- Stops a grease drawer when it is pushed home under a griddle.
- Load: the drawer slammed with 100 N.
- Datum: underside of the griddle's floor sheet, on the drawer's centreline, at the closed drawer's back face; y rearward, z up.
- Drawer back: flat steel, 165 mm wide, from z = -17.8 down to -75.7. It can lift by 1.2 mm.
- Floor sheet: 1.2 mm steel, free to y = 52 behind the drawer; it may be pierced.
- Drawer rails: from x = ±84 outward.
- Greasy, washed with detergent.
- Quantity: 2,000 a year.

An angle of 1.2 mm stainless 430 is enough, laser cut and folded once. One leg lies under the floor, the other hangs down in the drawer's way.

The hanging leg reaches z = -31.2, so it overlaps the drawer's back by 13.4 mm. The drawer could only get past beneath it, and the 1.2 mm of lift deepens the overlap to 14.6 mm.

Width sets the strength. If the drawer strikes the lowest edge, the lever to the bend is about 30 mm. Across 120 mm of sheet that gives 100 × 30 / (120 × 1.2² / 6) = 104 MPa, about half the yield of this steel. At 120 mm wide it also stays 24 mm inside each rail.

The flat leg is 20 mm long. Two tapping screws, 90 mm apart and 9 mm behind the stop's face, hold it to the floor through 5.5 mm holes.

The part in OpenSCAD (millimetres):

```openscad
// Drawer stop, drawn in the griddle's coordinates: the brief's datum lies at (DRAWER_X, STOP_Y, FLOOR).

$fn = 96;

T = 1.2;
CLEAR = 5.5;
LEG_H = 102;
FLOOR = LEG_H + T; // underside of the floor sheet
DRAWER_X = -24;
DRAWER_Y = 20;
DRAWER_L = 500;
PULL_Z = 72;
STOP_Y = DRAWER_Y + DRAWER_L + 2 * T;
STOP_SCREW_X = 45;
EDGE = 9;
eps = 0.01;

// quarter turn about c, from angle a to angle b
function bend(c, r, a, b) =
    let (n = $fn / 4)
    [for (i = [0:n]) let (t = a + (b - a) * i / n) c + r * [cos(t), sin(t)]];

module profile() {
    c = [STOP_Y + 2 * T, FLOOR - 2 * T];
    polygon(concat(
        [[STOP_Y + 20, FLOOR]],
        bend(c, 2 * T, 90, 180),
        [[STOP_Y, PULL_Z], [STOP_Y + T, PULL_Z]],
        bend(c, T, 180, 90),
        [[STOP_Y + 20, FLOOR - T]]
    ));
}

module stop() {
    difference() {
        translate([DRAWER_X, 0, 0])
            rotate([90, 0, 90])
                linear_extrude(height = 2 * (STOP_SCREW_X + 15), center = true)
                    profile();

        for (x = [-STOP_SCREW_X, STOP_SCREW_X])
            translate([DRAWER_X + x, STOP_Y + EDGE, FLOOR - T - eps])
                cylinder(d = CLEAR, h = T + 2 * eps);
    }
}

stop();
```
